The electronics of a solar raft sit in a box whose lid must keep out rain and strong water jets. The seal lies between the lid and a flat rim, 180 x 200 mm outside with 8 mm corners, open to 140 x 160 mm with 10 mm corners. Eight hard spacers, 10 mm across, hold the lid 4 mm above the rim. With the rim's centre as origin, they stand at x = ±80 with y = -86, 0 and 86, and at x = 0 with y = ±90. The lid is thin sheet and should not bulge between its screws, and it may be opened every few years. The need is 50 a year.

A thin lid can't press a solid rubber flat, so I use closed-cell EPDM sponge: soft, weatherproof, and tight even at a cut edge. The sheet is 6 mm thick, and the spacers stop the lid at 4 mm. It is squeezed by a third whoever tightens the screws, enough to follow small waves in lid and rim without crushing the cells.

The outline repeats the rim, so the full 20 mm of land seals. Eight 10 mm holes fit round the spacers, with about 5 mm of sponge left on either side of each. The inner strip is the one that keeps water following a screw out of the box.

For 50 a year a laser cuts the ring and its holes from sheet in one go, and no cutting die has to be bought.

The model, in build123d:

```python
"""Box gasket. It sticks to the lid, and is drawn as thick as it is before the rim squeezes it."""

from build123d import *

BOX_W = 180
BOX_L = 200
BOX_R = 8
RIM_OPENING = (140, 160)
RIM_R = 10
LID_SCREWS = [(x * 80, y) for x in (-1, 1) for y in (-86, 0, 86)] + [(0, -90), (0, 90)]
GASKET_T = 6
LID_SPACER_D = 10
thickness = GASKET_T
hole = LID_SPACER_D
depth = None

with BuildPart() as ring:
    with BuildSketch():
        RectangleRounded(BOX_W, BOX_L, BOX_R)
        RectangleRounded(*RIM_OPENING, RIM_R, mode=Mode.SUBTRACT)
    extrude(amount=thickness)
    with Locations(*[(x, y, thickness) for x, y in LID_SCREWS]):
        Hole(hole / 2, depth)

result = ring.part
```
